This is the moving member of a small guided actuator: it joins the screw, the guide under the motor and the customer's load. Datum: load face and underside; distances run back and up.

- Screw: axis 29 mm up. A 6 mm bush ends 5 mm back; an M3 stud goes on to 0.7 mm back and takes a nut, which must stay below the load face.
- Customer: two M3 screws, 8 mm above and below the screw; some fix loads to the underside.
- Guide block: 17 wide, 22.5 long, centred 61 mm back, seat 4 mm up, four M2 threads on 8 × 12 mm.
- Rail: 7 mm wide, its lower side 7.2 mm up. At home it reaches to 17.5 mm back.
- Fixed carrier above: 25 mm wide, 11 mm up. The motor's plate, from 14 mm up, comes within 11.5 mm of the load face.

Load 1 kg level or 1.5 kg upright; stall thrust 160 N. 1,000 a year.

Screw and guide lie at different heights, so the part is an L: a leg under the motor and an upright in front. It is milled from 6061 flat bar in three set-ups, and stays one piece so that no joint can shift.

The upright is 5 mm thick, as the bush requires, and 12 wide. If the load is on the underside and jams, 160 N bends it. At the top of the 2.3 mm root radius the lever is 16.2 mm, so 160 × 16.2 / 50 = 52 MPa, far below yield. The tip nut sits in a counterbore 10 mm wide and 3.5 deep; the stud's hole is 3.4 mm, for alignment.

The leg is 10.5 mm thick and passes 0.5 mm under the carrier. A channel 10 mm wide and 4 deep clears the rail by 0.7 mm below. Behind it a 17.1 mm pocket seats the block, which is pushed against one flank to align it. Four M3 threads in the underside take other loads.

CAD program (OpenSCAD, mm):

```openscad
// Table.

$fn = 96;

AXIS_Z = 29;
EDGE = 0.3; // broken edges and lead-ins
PITCH = 0.5; // of the M3 thread
CLEAR_2 = 2.4;
CLEAR_3 = 3.4;
POINT = 0.3; // a drill's point over its diameter
FRAME = 28;
GUIDE_H = 8;
BLOCK_W = 17;
BLOCK_AT = -61;
BLOCK_HOLES = [for (i = [1, -1], j = [1, -1]) [i * 4, j * 6]];
BLOCK_HEAD_D = 4.4;
BLOCK_HEAD_ROOM = 2;
CARRIER_T = 4;
RAIL_SEAT = 1;
TABLE_L = 77;
TABLE_W = 23;
TABLE_H = 43;
LEG_T = 10.5;
UPRIGHT_T = 5;
UPRIGHT_W = 12;
UPRIGHT_CORNER = 2;
ROOT_R = 2.3;
SHOULDER_Z = 10;
SHOULDER_BACK = 11;
BLEND_R = 3;
CHANNEL_W = 10;
CHANNEL_DEPTH = 4;
CHANNEL_END = -14.5;
POCKET_W = 17.1; // the block lies against the flank at y = -8.5
POCKET_END = -46;
POCKET_R = 3.3;
TIP_ROOM_D = 10;
TIP_ROOM = 3.5;
LOAD_HOLES = 16;
UNDER_HOLES = [for (x = [-18, -38], y = [8, -8]) [x, y]];
UNDER_TAP = 5;
Z_MOTOR = AXIS_Z - FRAME / 2;
Z_RAIL = Z_MOTOR - CARRIER_T + RAIL_SEAT;
Z_BLOCK = Z_RAIL - GUIDE_H;
EPS = 0.01;

module rounded(w, h, r) {
    offset(r = r) square([w - 2 * r, h - 2 * r], center = true);
}

// Extrudes a profile, drawn in y and z, from x to x + length.
module along_x(x, length) {
    translate([x, 0, 0]) rotate([90, 0, 90]) linear_extrude(length) children();
}

// Places for holes that enter the bottom face from below.
module under(points) {
    for (p = points) translate([p.x, p.y, 0]) rotate([180, 0, 0]) children();
}

// A flat-bottomed hole with a chamfered mouth.
module hole(d, depth, lead = 0) {
    translate([0, 0, -depth]) cylinder(d = d, h = depth + EPS);
    if (lead > 0)
        translate([0, 0, -lead])
            cylinder(r1 = d / 2, r2 = d / 2 + lead + EPS, h = lead + EPS);
}

// A blind hole that ends in the drill's point.
module drilled(d, depth) {
    rotate_extrude()
        polygon([[0, -depth - POINT * d], [d / 2, -depth], [d / 2, EPS], [0, EPS]]);
}

// A blind metric thread, drilled one and a half pitches deeper.
module tapped(d, depth) {
    drilled(d - PITCH, depth + 1.5 * PITCH);
    hole(d, depth);
}

// Leg and upright from the side, with the fillet at the upright's root
module side() {
    offset(r = -ROOT_R) offset(delta = ROOT_R) union() {
        translate([-TABLE_L, -5]) square([TABLE_L + 5, LEG_T + 5]);
        translate([-UPRIGHT_T, -5]) square([UPRIGHT_T + 5, TABLE_H + 10]);
    }
}

// Outline from the load face; its slopes are the upright's upper corners.
module outline() {
    tip = UPRIGHT_W / 2 - UPRIGHT_CORNER;
    slope_z = TABLE_H - (TABLE_W / 2 - tip);
    polygon([
        [-TABLE_W / 2, 0], [TABLE_W / 2, 0], [TABLE_W / 2, slope_z],
        [tip, TABLE_H], [-tip, TABLE_H], [-TABLE_W / 2, slope_z]
    ]);
}

module blank() {
    intersection() {
        rotate([90, 0, 0]) linear_extrude(TABLE_W + 2, center = true) side();
        hull() {
            along_x(-TABLE_L - 1, TABLE_L + 1 - EDGE) outline();
            along_x(-EPS, EPS) offset(delta = -EDGE) outline();
        }
    }
}

module shoulder_profile(grow = 0) {
    rounded(TABLE_W + 2 * grow, TABLE_H + 2 * grow, BLEND_R + grow);
}

// Clears one side of the upright and breaks the edge at the load face.
module shoulder() {
    along_x(-SHOULDER_BACK, SHOULDER_BACK + EPS) shoulder_profile();
    hull() {
        along_x(-EDGE, EPS) shoulder_profile();
        along_x(EPS, EPS) shoulder_profile(EDGE + EPS);
    }
}

difference() {
    blank();

    // The upright is narrowed from the load face, and blends into two shoulders.
    for (i = [1, -1])
        translate([0, i * (UPRIGHT_W + TABLE_W) / 2, SHOULDER_Z + TABLE_H / 2])
            shoulder();

    // the leg's upper edges are broken
    for (i = [1, -1])
        along_x(-TABLE_L - 1, TABLE_L + 1 - SHOULDER_BACK + EPS)
            translate([i * TABLE_W / 2, LEG_T]) circle(EDGE, $fn = 4);

    // Channel for the rail, and the block's pocket, open at the rear
    translate([0, 0, LEG_T - CHANNEL_DEPTH])
        linear_extrude(CHANNEL_DEPTH + EPS)
            hull()
                for (x = [POCKET_END, CHANNEL_END - CHANNEL_W / 2])
                    translate([x, 0]) circle(d = CHANNEL_W);
    translate([POCKET_END - TABLE_L / 2, (POCKET_W - BLOCK_W) / 2, Z_BLOCK])
        linear_extrude(LEG_T - Z_BLOCK + EPS)
            rounded(TABLE_L, POCKET_W, POCKET_R);

    translate([0, 0, AXIS_Z]) rotate([0, 90, 0]) {
        hole(CLEAR_3, UPRIGHT_T + EPS);
        hole(TIP_ROOM_D, TIP_ROOM, EDGE);
        for (i = [1, -1])
            translate([i * LOAD_HOLES / 2, 0, 0]) hole(3, UPRIGHT_T + EPS, 0.15);
    }

    under([for (p = BLOCK_HOLES) [BLOCK_AT + p.x, p.y]]) {
        hole(CLEAR_2, Z_BLOCK + EPS);
        hole(BLOCK_HEAD_D, BLOCK_HEAD_ROOM);
    }

    under(UNDER_HOLES) tapped(3, UNDER_TAP); // for the load
}
```
